When a machine's lid comes down, a sprung latch bolt must be pushed back by it and then hold it shut against an upward pull of 100 N. The bolt is 10 mm square with a slanted top and comes 10 mm out of a fixed wall, on which the latch can be set 2 mm up or down; 7 mm from that wall, the lid has an upright face of 2 mm aluminium sheet, already open behind the bolt and with an M4 nut pressed in 22 mm to either side of the bolt's centre, whose lower edge ends 18 mm below the bolt's centre line when shut. Seen from the front, a magnetic sensor in the fixed wall looks for a magnet, 6 mm across and 2 mm thick, 40 mm to the right of the bolt's centre; the place gets damp and is wiped with ethanol, and 300 machines are built a year.

The latch would wear the lid's soft sheet, so a harder plate goes on its face. I cut it by laser from 2 mm stainless 304. That needs no paint for the bolt to scrape off, and being practically non-magnetic it doesn't short out the magnet.

The plate reaches down to the lid's lower edge, where it meets the slant and drives the bolt back. The bolt then springs through a window 14 mm wide and 12 mm high. The window's lower edge lies 5.1 mm below the centre line, so once the latch is set to the shut lid, the lid can lift only 0.1 mm before it bears on the bolt. The 12.9 mm of metal below carries 100 N easily.

With the plate's front 5 mm from the wall, the bolt goes 5 mm past it.

The plate runs on to the right, to 78 mm in all, to hold the magnet flush in a 6.2 mm hole at the sensor's place. Two 4.5 mm holes, 22 mm to either side of the bolt's centre, take M4 screws.

The model, in CadQuery:

```python
"""Striker. A plate on the lid's upright face: its lower edge pushes the bolt back, which then springs into the window.

It is drawn lying flat: y is up and z points to the wall. The origin is on the bolt's centre line, at the lid's face.
"""

import cadquery as cq

CLEAR = {3: 3.4, 4: 4.5, 5: 5.5, 6: 6.6}
DECK_Z = 320
LID_GAP = 4
LID_R = 18
LID_Z = DECK_Z + LID_GAP
HINGE_Z = LID_Z + LID_R
LOCK_AT = (-160, HINGE_Z)
BOLT = 10
LOCK_HOLES = [(-22, 0), (22, 0)]
STRIKER_T = 2
REED_X = 40
MAGNET_D = 6

striker = (
    cq.Workplane("XY")
    .moveTo(9, 0)
    .rect(78, 2 * (LOCK_AT[1] - LID_Z))
    .extrude(STRIKER_T)
    .edges("|Z")
    .fillet(3)
    .faces(">Z")
    .workplane(origin=(0, 0, 0))
    .moveTo(0, -BOLT / 2 - 0.1 + (BOLT + 2) / 2)
    .rect(BOLT + 4, BOLT + 2)
    .cutThruAll()
    .pushPoints(LOCK_HOLES)
    .hole(CLEAR[4])
    .pushPoints([(REED_X, 0)])
    .hole(MAGNET_D + 0.2)
)

result = striker
```
